- Purpose: pass the drive in a micro servo from a small pinion to the output wheel, with both on the same neighbouring axis 6.0 mm away.
- Turns freely on a fixed 1.2 mm steel pin. Heights are from the gear below, on which it rests.
- Driven by 9 teeth of module 0.3, present from -0.3 to 2.15 mm, at 31:9.
- Drives 24 teeth of module 0.375, from 2.3 to 6.5 mm.
- Both mates have a 22.5 degree pressure angle. The driver has a profile shift of +0.25, the driven wheel -0.25.
- Another wheel sweeps past below -0.3 mm, and the output wheel above 2.3 mm.
- From 2.9 mm up the housing leaves a bore of about 4.2 mm round the pin; its roof is at 6.65 mm.
- At stall it receives 54 mN m and puts 33 N on the output's teeth. It runs at about 335 rpm, greased for life.
- Required: 1,000,000 a year.

Two meshes at different heights on one pin call for a compound gear: a 31-tooth wheel with an 8-tooth pinion on top, moulded as one piece so that no joint carries the torque.

The wheel's face is 2.0 mm, which keeps 0.3 mm from the wheels that sweep below and above it. The pinion runs up to 6.5 mm and covers the whole 4.2 mm face of the output.

Acetal slides well on steel and yields at about 67 MPa. The pinion bends at 33 N / (4.2 x 0.375 x 0.54) = 39 MPa, and the wheel at about 38. The pinion's teeth are shifted outward for thicker roots, which also leaves 0.57 mm of rim round the bore. Its 3.9 mm tips still clear the housing.

The bore is 1.24 mm, for 0.04 mm of play. Three pin gates fill the wheel evenly; their scars lie in dimples 0.3 mm deep, outside the ring on which it rests.

The part in FreeCAD (millimetres):

```python
"""Third gear."""

import FreeCAD as App
import Part
from FreeCAD import Vector
from math import acos, cos, degrees, pi, radians, sin, tan

DRAFT = 0.5
DIMPLE_D = 1.3
DIMPLE_DEPTH = 0.3
GEAR_GATE_R = 3.2
RUNNING_PLAY = 0.04
LEAD_IN = 0.3
# pinion, wheel, module, addenda
MESH_3 = (9, 31, 0.3, (1.2, 0.7))
MESH_4 = (8, 24, 0.375, (1.2, 0.65))
PRESSURE_ANGLE, SHIFT = 22.5, 0.25  # the profile shift thickens the pinions' teeth and thins the wheels'
BACKLASH, TIP_CLEARANCE = 0.04, 0.04
ROOT_DEPTH = 0.45  # of the round between two flanks, in modules
GEAR_3 = (2.0, 6.5)  # face, height
PIN_D = 1.2


def lean(height):
    """How far a drafted face moves over this height."""
    return height * tan(radians(DRAFT))


def polar(radius, angle):
    return Vector(radius * cos(radians(angle)), radius * sin(radians(angle)), 0)


def led_hole(diameter, depth, lead_in=LEAD_IN):
    """A hole with a lead-in at its mouth."""
    hole = Part.makeCylinder(diameter / 2, depth)
    mouth = Part.makeCone((diameter + lead_in) / 2, diameter / 2, lead_in / 2 / tan(radians(60 / 2)))
    return hole.fuse(mouth)


def dimples(places):
    """Hollows for the pin gates' scars, sunk upward from the underside."""
    ends = DIMPLE_D / 2, DIMPLE_D / 2 - lean(DIMPLE_DEPTH)
    return [Part.makeCone(*ends, DIMPLE_DEPTH, place) for place in places]


GEAR_GATES = [polar(GEAR_GATE_R, angle) for angle in (0, 120, 240)]


def spline(points):
    curve = Part.BSplineCurve()
    curve.interpolate(points)
    return curve.toShape()


def tooth_outline(teeth, module, shift, addendum, mate_addendum, first_tooth):
    """Involute spur teeth; each root is one round, tangent to both flanks. One tooth points at the angle first_tooth."""
    alpha, pitch, step = radians(PRESSURE_ANGLE), module * teeth / 2, 360 / teeth
    base, tip = pitch * cos(alpha), pitch + module * addendum
    start = max(base, pitch - module * (mate_addendum - ROOT_DEPTH) - TIP_CLEARANCE)

    def half_angle(radius):
        roll = acos(base / radius)
        thickness = pi / 2 + 2 * shift * tan(alpha) - BACKLASH / module / 2
        return degrees(thickness / teeth + tan(alpha) - alpha - tan(roll) + roll)

    foot_roll = acos(base / start)
    centre_roll = foot_roll + radians(step / 2 - half_angle(start))
    root = base * (1 / cos(centre_roll) - tan(centre_roll) + tan(foot_roll))
    radii = [start + (tip - start) * share for share in (0, 0.1, 0.35, 0.65, 1)]
    edges = []
    for middle in (first_tooth + k * step for k in range(teeth)):
        rising = [polar(r, middle - half_angle(r)) for r in radii]
        falling = [polar(r, middle + half_angle(r)) for r in reversed(radii)]
        next_foot = polar(start, middle + step - half_angle(start))
        edges += [
            spline(rising),
            Part.Arc(rising[-1], polar(tip, middle), falling[0]).toShape(),
            spline(falling),
            Part.Arc(falling[-1], polar(root, middle + step / 2), next_foot).toShape(),
        ]
    return Part.Face(Part.Wire(edges))


def pinion_outline(mesh, toward):
    """The driving teeth of a mesh, with a tooth toward the wheel."""
    pinion, _, module, addenda = mesh
    return tooth_outline(pinion, module, SHIFT, *addenda, toward)


def wheel_outline(mesh, toward):
    """The driven teeth of a mesh, with a gap toward the pinion."""
    _, wheel, module, addenda = mesh
    return tooth_outline(wheel, module, -SHIFT, *reversed(addenda), toward + 180 / wheel)


face, height = GEAR_3
driven = MESH_3
driving = MESH_4
shaft_d = PIN_D
toward = (180, 180)

part = wheel_outline(driven, toward[0]).extrude(Vector(0, 0, face))
part = part.fuse(pinion_outline(driving, toward[1]).extrude(Vector(0, 0, height))).removeSplitter()
part = part.cut(led_hole(shaft_d + RUNNING_PLAY, height))
for dimple in dimples(GEAR_GATES):
    part = part.cut(dimple)

result = part.removeSplitter()
Part.show(result)
```
